In a robot vacuum cleaner, 50,000 a year, filtered air leaves the bin through an upright opening and has to reach a fan that lies flat behind it. From the robot's centre and the floor, the opening is 60 x 28 mm, centred at z 39.5 in a plane that leans back 10 degrees, and a foam ring of 68 x 35 needs a seat parallel to it at y -64.1; the fan's eye, 26 across, faces up at (0, -108) under a foam ring of 27 by 36 mm whose free top is at z 43.4 and which should be squeezed by 1. The fan's housing reaches up to z 40.4 and forward to y -68.9. Screw posts end at z 42.4 at (±40, -75), a latch hangs down to z 57.5 at y -79, the suction is under 1,000 Pa, and the fan must stay free to shake on its rubber mounts.

The filter is 28 mm high, but between fan and latch there are only about 17. So the duct has a tall mouth and, right behind it, a flat tunnel that runs over the fan.

Near the eye the tunnel is about 59 x 8.7 mm inside, some 510 mm², against 530 in the eye; the air is hardly throttled on the way. Its floor lies at z 42.4 there and squeezes the foam ring by 1 mm, so duct and fan touch only through foam; the mouth's back, at y -68.2, stays 0.7 mm ahead of the fan's housing.

The mouth ends in a flange of 70 x 36, 2 mm thick, which leans 10 degrees and gives the other ring its seat.

Suction loads it with a few newtons, so ABS with 1.6 mm walls will do. It is moulded in one piece, without a seam that could leak: the core draws out through the mouth, toward which the tunnel widens by 0.6 degrees a side, and a slide forms the eye and the holes in the two screw ears.

CAD program (build123d, mm):

```python
"""Fan duct."""

from functools import cache
from math import cos, radians, tan
from build123d import *

WALL = 2
THIN = 1.6
DEEP = 0.6
SMALL_COVE = THIN / 2
CLEAR = 2.9
R = 150
HEPA_Z = 39.5
HEPA_SIZE = (60, 28, 7.6)
LEAN, COLLAR_Y = 10, -59  # the outlet's sealing face leans back, so that it meets its gasket only in the last 6 of the way down
FAN_Y = -108
FAN_EYE = 26
DUCT_BACK, DUCT_END, DUCT_Z, DUCT_EARS = -68.2, -126, 42.4, [(40, -75), (-40, -75)]


def plan(*corners):
    """A polygon; a third number rounds that corner."""
    with BuildSketch() as sketch:
        Polygon(*[c[:2] for c in corners], align=None)
        for x, y, r in (c for c in corners if len(c) > 2 and c[2]):
            fillet(sketch.vertices().sort_by_distance((x, y, 0))[0], r)
    return sketch.sketch


def rect(w, l, r=0, at=(0, 0), turn=0):
    with BuildSketch() as sketch:
        with Locations(at):
            RectangleRounded(w, l, r, rotation=turn) if r else Rectangle(w, l, rotation=turn)
    return sketch.sketch


def span(x0, x1, y0, y1, r=0):
    return rect(abs(x1 - x0), abs(y1 - y0), r, ((x0 + x1) / 2, (y0 + y1) / 2))


def rise(sketch, z0, z1, slope=0):
    """The sketch extruded from z0 to z1; it narrows toward z1 by the draft angle slope."""
    way = 1 if z1 > z0 else -1
    with BuildPart() as body:
        extrude(Pos(0, 0, z0) * sketch, amount=abs(z1 - z0), dir=(0, 0, way))
        if slope:
            draft([f for f in body.faces() if abs(f.normal_at().Z) < 0.5], Plane((0, 0, z0), z_dir=(0, 0, way)), slope)
    return body.part


def level(shape, z):
    """The edges that lie at the height z."""
    return shape.edges().filter_by_position(Axis.Z, z - 0.01, z + 0.01)


def cup(sketch, z0, z1, slope, r):
    """As rise, with the edge at z1 rounded."""
    with BuildPart() as body:
        add(rise(sketch, z0, z1, slope))
        fillet(level(body, z1), r)
    return body.part


def across(sketch, x0, x1, slope=0):
    """A sketch in y and z, extruded along x."""
    return Plane.YZ * rise(sketch, x0, x1, slope)


def along(sketch, y0, y1, slope=0):
    """A sketch in x and z, extruded along y."""
    return Plane.XZ * rise(sketch, -y0, -y1, slope)


def post(d, at, z0, z1, slope=0):
    """A round boss or hole, d across at z0."""
    plane = Plane((*at, z0), x_dir=(1, 0, 0), z_dir=(0, 0, z1 - z0))
    high = abs(z1 - z0)
    return Solid.make_cone(d / 2, d / 2 - high * tan(radians(slope)), high, plane) if slope else Solid.make_cylinder(d / 2, high, plane)


def pair(*solids):
    """The right-hand features and their mirror images."""
    return [*solids, *(s.mirror(Plane.YZ) for s in solids)]


def cut(*solids):
    add(list(solids), mode=Mode.SUBTRACT)


def rooted(body, solids, r=SMALL_COVE):
    """Adds features to the body that is being built, with a radius at their roots."""
    add(solids)
    fillet(body.edges(Select.NEW), r)


def leaning(y):
    """All that lies behind the leaning plane which passes y at the middle of the bin's outlet."""
    run = 45 * tan(radians(LEAN))
    return across(plan((y + run, HEPA_Z - 45), (y - run, HEPA_Z + 45), (-R, HEPA_Z + 45), (-R, HEPA_Z - 45)), -R, R)


SUPPORT_Y = COLLAR_Y - WALL / cos(radians(LEAN))
DUCT_Y = SUPPORT_Y - 3 / cos(radians(LEAN))


def duct_body(inset):
    """The duct from the filter to the fan's eye: a tall mouth and a flat tunnel."""
    w, h = HEPA_SIZE[0] + 2 * THIN - 2 * inset, HEPA_SIZE[1] + 2 * THIN - 2 * inset
    front = DUCT_Y + 3.4 + (inset > 0)
    tunnel = lambda outline, end: Plane.XZ * cup(outline, -front, -end - inset, DEEP, 0.7 + THIN - inset)
    return [tunnel(span(0.5 - w / 2, w / 2 - 0.5, HEPA_Z - h / 2, DUCT_Z + 8 - inset, 3.6 - inset), DUCT_BACK),
            tunnel(span(-w / 2, w / 2, DUCT_Z - 0.5 + inset, HEPA_Z + h / 2 - 0.3, 3.1 - inset), DUCT_END)]


def duct_holes():
    return [post(FAN_EYE + 1, (0, FAN_Y), DUCT_Z - 5, DUCT_Z + 3), *(post(CLEAR, at, DUCT_Z - 5, DUCT_Z + 3) for at in DUCT_EARS)]


@cache
def make_fan_duct():
    x, y = DUCT_EARS[0]
    with BuildPart() as duct:
        add(duct_body(0))
        add(leaning(DUCT_Y), mode=Mode.INTERSECT)
        fillet(duct.edges().sort_by_distance((0, DUCT_BACK, DUCT_Z))[0], SMALL_COVE)
        rooted(duct, (along(rect(HEPA_SIZE[0] + 10, HEPA_SIZE[1] + 8, 3, (0, HEPA_Z)), DUCT_Y + 5, DUCT_Y - 7) & leaning(DUCT_Y)) - leaning(DUCT_Y - WALL))
        add(pair(along(span(29.5, x + 4.5, DUCT_Z - 0.11, DUCT_Z + 2.31), DUCT_Y, y - 4.5, DEEP) & leaning(DUCT_Y - WALL)))
        cut(*duct_body(THIN), *duct_holes())
    return duct.part


result = make_fan_duct()
```
